- Closes the top of a robot's cable tube, bore Ø70, against coolant, and grips every line so that twist from below stops here.
- Two steel plates squeeze it to 7 mm with three M5 screws at radius 14, angles 60, 180 and 300 degrees.
- Lines, as diameter at radius / angle from the tube's middle:
  - 11 at 17/0 and 17/120; 14 at 17/240
  - 7 at 26/48, 26/72 and 26/178
  - 5.5 at 26/24, 26/96, 26/150, 26/206, 26/274 and 26/330
  - 8 (air) at 26/302
- Lines are threaded through before their plugs are fitted.
- Oil and coolant, indoor temperatures. 300 a year.

One disc has to seal against the tube, thirteen lines and three screws at once. Soft rubber squeezed between plates does this, because it swells sideways into every gap. NBR stands the oil.

The disc is cut 6 thick, and its tight fits thicken it to 6.7 in the tube. It is Ø72.4 for the Ø70 bore, so it seals at the rim before the screws are tight. Each line's hole is 0.5 smaller than its line, and the screw holes are 4.5 for M5, so no thread becomes a leak.

The sheet is thinner than the 7 mm between the plates because rubber keeps its volume, and these tight fits leave it no gap to swell into. The tube has 22.0 cm³ round the lines and screws at 7 mm. A disc of 8 mm sheet holds 27.9 cm³: it would stand 8.9 thick and hold the upper plate 1.9 mm too high. At 6 mm it holds 20.9 cm³ and fills the tube at 6.7 mm. The plates so close to 7 and 0.3 mm further, and the screws then press the rubber against rim, lines and threads alike. That 0.3 mm is also the margin for thick sheet: up to 6.3 mm, the plates still reach 7.

There are no slits. A slit would make fitting easier but would open a path from face to face; since the lines go in before their plugs, it isn't needed. The thinnest web, between the two neighbouring 7 mm lines, is 4.3 mm.

All the holes run straight through a flat sheet, so a steel-rule die punches the whole piece in one stroke.

The part in OpenSCAD (millimetres):

```openscad
// Cable seal.

$fn = 96;

GLAND_D = 70;
GLAND_SHEET = 6;  // the rubber's sheet, which the tight fits thicken to 6.7
GLAND_BOLTS_D = 5;
GLAND_BOLTS_CIRCLE = 28;
GRIP = 0.5;  // by which rubber and clips are tight on what they hold, on the diameter
DISC_PRESS = 2.4;

// name, diameter, distance from the centre, angle
LINES = [
    ["power 1", 11, 17, 120],
    ["power 2", 14, 17, 240],
    ["power 3", 11, 17, 0],
    ["encoder 1", 5.5, 26, 150],
    ["encoder 2", 5.5, 26, 206],
    ["power 4", 7, 26, 178],
    ["encoder 3", 5.5, 26, 24],
    ["power 5", 7, 26, 48],
    ["power 6", 7, 26, 72],
    ["encoder 4", 5.5, 26, 96],
    ["encoder 5", 5.5, 26, 274],
    ["air", 8, 26, 302],
    ["encoder 6", 5.5, 26, 330],
];

module hole(d, r, angle) {
    rotate(angle) translate([r, 0]) circle(d = d - GRIP);
}

linear_extrude(GLAND_SHEET)
    difference() {
        circle(d = GLAND_D + DISC_PRESS, $fn = 240);
        for (line = LINES)
            hole(line[1], line[2], line[3]);
        for (angle = [60, 180, 300])
            hole(GLAND_BOLTS_D, GLAND_BOLTS_CIRCLE / 2, angle);
    }
```
